Fitters open this lid to reach the boards and cable clamp in the connector box of a robot's base, and in between it keeps out dust. The motors' 400 V cores run through the box without their jackets, so a metal lid has to be earthed to the casting. From the middle of the opening, which is 124 mm long and 172 mm wide, the box has six M6 threads, at −58, 0 and 58 mm along its length on lines 98 mm to either side; its flat rim measures 166 × 218 mm outside. A 2 mm rubber gasket on the rim is to be squeezed to 1.7 mm. The yearly need is 1,200.

The box's six threads all stand along two sides. With those alone, the lid would have to press the gasket at the other two across 196 mm with no screw between the corners, so stiffness sets the thickness. At 4 mm the plate bends an eighth as far as one of 2 mm would.

That is still too far for a gasket of solid rubber. To squeeze it by 0.3 mm takes about 0.5 MPa, which on a strip 16 mm wide is 8 N/mm. Half the lid, 80 × 4 mm in section, would bend by 5 × 8 × 196⁴ / (384 × 210,000 × 427) = 1.7 mm under that, so the gasket would lie all but loose at the middle of both ends, and dust could get in. The lid therefore has two more holes on its centre line, 72 mm to either end of the middle. Half the span bends a sixteenth as far, about 0.1 mm, so midway between the screws the gasket is still squeezed by 0.3 − 0.1 = 0.2 mm. The gasket's designer is asked for the same two 6.6 mm holes, and the box's designer for two more M6 threads to match, 10 mm deep.

A flat plate of that thickness needs no folded rim. It is laser-cut from S235, tumbled so that it doesn't cut a fitter's hands, and powder coated. Coated all over and laid on rubber, though, the lid would have no sure path to earth, and a chafed core could make it live. The coat is therefore masked off on the top, 12 mm across, round two of the corner holes, so that toothed lock washers, 11 mm across, bite into bare steel under the 10 mm screw heads and join the lid to the earthed casting. Those two screws go in without thread locker, which could insulate them; the washers keep them from working loose on the soft gasket.

The outline is 160 × 216 mm with 10 mm corners. It stays just inside the casting's rim, where nothing can catch on it, and still covers the opening by 18 mm at the ends and 22 mm at the sides. The eight holes are 6.6 mm, which gives the M6 screws some play against the cast box's threads.

The model, in FreeCAD:

```python
"""Base lid."""

import FreeCAD as App
import Part
from FreeCAD import Vector


def grid(us, vs):
    return [(u, v) for u in us for v in vs]


PLATE = 4
LID_HOLES = grid((-58, 0, 58), (-98, 98)) + grid((-72, 72), (0,))  # the last two press the gasket at the middle of each end

# The coat is masked off on the top, 12 across, round two corner holes, whose screws earth the lid.
lid = Part.makeBox(160, 216, PLATE, Vector(-80, -108, 0))
corners = [e for e in lid.Edges if abs(e.CenterOfMass.z - PLATE / 2) < 1e-6]
lid = lid.makeFillet(10, corners)

holes = [Part.makeCylinder(6.6 / 2, PLATE + 2, Vector(x, y, -1)) for x, y in LID_HOLES]
result = lid.cut(holes)
Part.show(result)
```
